This upright closes the left end of a white sideboard and carries its door. Heights count from the bottom board's upper face, depths from a plane 2 mm behind the closed door.

- Top's underside at 565, back at depth 377.
- Top and bottom: 6 mm dowels at depths 118.5 and 274.5, bolts or screws at 86.5 and 306.5, all 7.5 mm in from the cabinet's end.
- Two hinge plates at heights 84 and 451, screws 32 apart, depth 37.
- A cross rail's end: bolt at height 519, dowel at 551, depth 8.5.
- 5 mm shelf pins at depths 37 and 325, heights 240, 272 and 304.
- Wall bracket: screws 30 and 50 mm ahead of the back, height 395.
- The back's screws: five, 7.5 mm in from the cabinet's end, heights 90.5, 186.5, 282.5, 378.5 and 474.5.
- Load: 600 N downwards; 350 N forward or back at each hinge plate when a child hangs on the open door.
- The outer face is in full view in a living room.
- 3,000 a year.

The outer face shows, so every face hole is bored from the inside and stops short. I take 15 mm MDF, 565 × 377 mm, which puts the dowel line in the middle of its edge. It is sawn, bored on the router and on its edges, and lacquered white.

The deepest face holes, for cams, dowels and screws, go in 12 mm and leave 3 mm of skin. The cams sit on the inner face, 34 mm below the upper edge, where a screwdriver reaches them from inside the bay.

Strength in compression is no issue: 600 N on 15 × 377 mm is 0.11 N/mm². The hinge screws matter more, so each plate gets two 2.5 mm pilots at the full 12 mm depth.

Five 2 mm pilots in the rear edge, 96 mm apart, take the back's screws. The front edges are rounded by 1 mm because lacquer thins on a sharp corner.

The part in FreeCAD (millimetres):

```python
"""Left side.

The solid stands on z = 0, the bottom board's upper face. y counts from the middle
of the cabinet's depth, so depth 0 is y = -180.
"""

import FreeCAD as App
import Part
from FreeCAD import Vector

DEPTH = 400
HEIGHT = 740
BOARD, TOP_T, LEG_H = 15, 40, 120
THIN = 3
FRONT_T, FRONT_PLAY = 18, 2
EDGE_R = 1
FLOOR_Z, CEILING_Z = LEG_H + BOARD, HEIGHT - TOP_T
UPRIGHT_H = CEILING_Z - FLOOR_Z
FACE_Y, REAR_Y = -DEPTH / 2 + FRONT_T + FRONT_PLAY, DEPTH / 2 - THIN
STRIP_W = 36
CROSS_Y = (STRIP_W - THIN) / 2
FRONT_H = 163
CHANNEL = 24
DRAWER_PITCH = FRONT_H + CHANNEL
DOOR_H = 3 * DRAWER_PITCH - CHANNEL
FRONT_Z = [CEILING_Z - n * DRAWER_PITCH for n in (3, 2, 1)]
RAIL_H = 60
RAIL_SETBACK = 1
RAIL_Y = FACE_Y + RAIL_SETBACK + BOARD / 2
TOP_RAIL_Z = CEILING_Z - RAIL_H / 2
SYSTEM, SETBACK = 32, 37
PAIR = (-SYSTEM / 2, SYSTEM / 2)
CAM_D = 15
CAM_SET = 34
BOLT_HOLE = 7
DOWEL_D = 6
DOWEL_IN_FACE = 12
DOWEL_IN_EDGE = 20
PILOT_3 = 2
PILOT_35 = 2.5
PILOT_4 = 3
PILOT_DEPTH, EDGE_PILOT_DEPTH = 12, 27
FIX_Y = (CROSS_Y - 110, CROSS_Y + 110)
DOWEL_Y = (FIX_Y[0] + SYSTEM, FIX_Y[1] - SYSTEM)
BACK_SCREW_L = 20
BACK_PILOT_DEPTH = BACK_SCREW_L - THIN + 1
BACK_SCREW_Z = [FLOOR_Z + UPRIGHT_H / 2 + n * 3 * SYSTEM for n in range(-2, 3)]
BRACKET_Z = 530
BRACKET_SCREW_Y = (-30, -50)
PIN_D = 5
PIN_L = 8
PIN_Z = 407
PIN_Y = (FACE_Y + SETBACK, FACE_Y + SETBACK + 9 * SYSTEM)
CAM_DEPTH = 12
HINGE_Z = (80, DOOR_H - 90)

# Normals of the board's faces, all looking outwards
SHELF_FACE = Vector(1, 0, 0)
REAR_EDGE = Vector(0, 1, 0)
TOP_EDGE = Vector(0, 0, 1)
BOTTOM_EDGE = Vector(0, 0, -1)


def spot(y, z):
    """A point on the shelf face, z above the room's floor."""
    return Vector(BOARD / 2, y, z - FLOOR_Z)


def drill(face, points, diameter, depth):
    """Cylinders that run from the points on a face into the board."""
    return [Part.makeCylinder(diameter / 2, depth, p, -face) for p in points]


side = Part.makeBox(BOARD, REAR_Y - FACE_Y, UPRIGHT_H, Vector(-BOARD / 2, FACE_Y, 0))
front_edges = [
    e for e in side.Edges
    if e.BoundBox.ZLength > 1 and abs(e.CenterOfMass.y - FACE_Y) < 0.01
]
side = side.makeFillet(EDGE_R, front_edges)

# Shelf pins
holes = drill(
    SHELF_FACE,
    [spot(y, PIN_Z + n * SYSTEM) for y in PIN_Y for n in (-1, 0, 1)],
    PIN_D,
    PIN_L,
)

# Back screws
holes += drill(
    REAR_EDGE,
    [Vector(0, REAR_Y, z - FLOOR_Z) for z in BACK_SCREW_Z],
    PILOT_3,
    BACK_PILOT_DEPTH,
)

# Bottom edge: dowels and screws
holes += drill(BOTTOM_EDGE, [Vector(0, y, 0) for y in DOWEL_Y], DOWEL_D, DOWEL_IN_EDGE)
holes += drill(BOTTOM_EDGE, [Vector(0, y, 0) for y in FIX_Y], PILOT_4, EDGE_PILOT_DEPTH)

# Top edge: dowels and cam bolts, with the cams in the shelf face
holes += drill(TOP_EDGE, [Vector(0, y, UPRIGHT_H) for y in DOWEL_Y], DOWEL_D, DOWEL_IN_EDGE)
holes += drill(TOP_EDGE, [Vector(0, y, UPRIGHT_H) for y in FIX_Y], BOLT_HOLE, CAM_SET)
holes += drill(
    SHELF_FACE,
    [Vector(BOARD / 2, y, UPRIGHT_H - CAM_SET) for y in FIX_Y],
    CAM_D,
    CAM_DEPTH,
)

# Hinge and bracket screws
holes += drill(
    SHELF_FACE,
    [spot(FACE_Y + SETBACK, FRONT_Z[0] + z + dz) for z in HINGE_Z for dz in PAIR],
    PILOT_35,
    PILOT_DEPTH,
)
holes += drill(
    SHELF_FACE,
    [spot(REAR_Y + y, BRACKET_Z) for y in BRACKET_SCREW_Y],
    PILOT_35,
    PILOT_DEPTH,
)

# The cross rail takes a cam bolt and, above it, a dowel.
holes += drill(SHELF_FACE, [spot(RAIL_Y, TOP_RAIL_Z + PAIR[0])], PILOT_4, PILOT_DEPTH)
holes += drill(SHELF_FACE, [spot(RAIL_Y, TOP_RAIL_Z + PAIR[1])], DOWEL_D, DOWEL_IN_FACE)

result = side.cut(holes)
Part.show(result)
```
